A robot's vertical slide carries a urethane buffer for each end of its travel, and this is the fixed stop that the buffer strikes; two a robot make 300 a year. It sits on a 20 mm aluminium plate: measured from the struck face and the plate's surface, the buffer is 20 mm across with its axis 12.5 mm off the plate, and M8 threads can be placed on that centre line wherever there is plate, whose edge lies 7 mm behind the face at one stop and 18 mm at the other. Parts of the slide pass 22 mm off the plate, a locating pin's flank stands 11 mm to one side of the centre line (to the left at one stop, to the right at the other), and in the worst case the drive pushes with its full peak and the arm's weight, 3.3 kN in all.

With 3.3 kN at 12.5 mm above the plate, the lug wants to tip by 41 N m about its far end. Length is the cheap answer, so it is 64 mm long with M8 screws 32 and 53 mm behind the struck face. The nearer one then sees about 1.2 kN of extra pull, small beside its preload, and friction under the two screws carries the push.

The section is 20 x 20 mm. In height that leaves 2 mm to the passing slide and still covers 17.5 of the buffer's 20 mm. In width it leaves 1 mm to the pin, on either side, so one piece serves both stops.

Screw heads would meet the slide, and they are sunk 8.5 mm. I mill it from S235, which takes the heads' pressure on what remains under the counterbores, and have it blued.

CAD program (FreeCAD, mm):

```python
"""Nose lug. Lies on the nose plate with z = 0; a buffer of the first stage strikes its end y = 0"""

import FreeCAD as App
import Part
from FreeCAD import Vector

THREAD = {3: (0.5, 3.4, 5.5, 6.5), 4: (0.7, 4.5, 7, 8), 5: (0.8, 5.5, 8.5, 9.5), 6: (1, 6.6, 10, 11), 8: (1.25, 9, 13, 15), 10: (1.5, 11, 16, 18)}
SUNK = {4: 4.4, 5: 5.5, 6: 6.5, 8: 8.5}  # depth of a counterbore
NOSE_LUG, NOSE_LUG_SCREWS = (20, 20, 64), (32, 53)

(wide, high, long), holes = NOSE_LUG, [(0, y) for y in NOSE_LUG_SCREWS]
lug = Part.makeBox(wide, long, high, Vector(-wide / 2, 0, 0))
for x, y in holes:
    lug = lug.cut(Part.makeCylinder(THREAD[8][1] / 2, high, Vector(x, y, 0)))
    lug = lug.cut(Part.makeCylinder(THREAD[8][3] / 2, SUNK[8], Vector(x, y, high - SUNK[8])))

result = lug.removeSplitter()
Part.show(result)
```
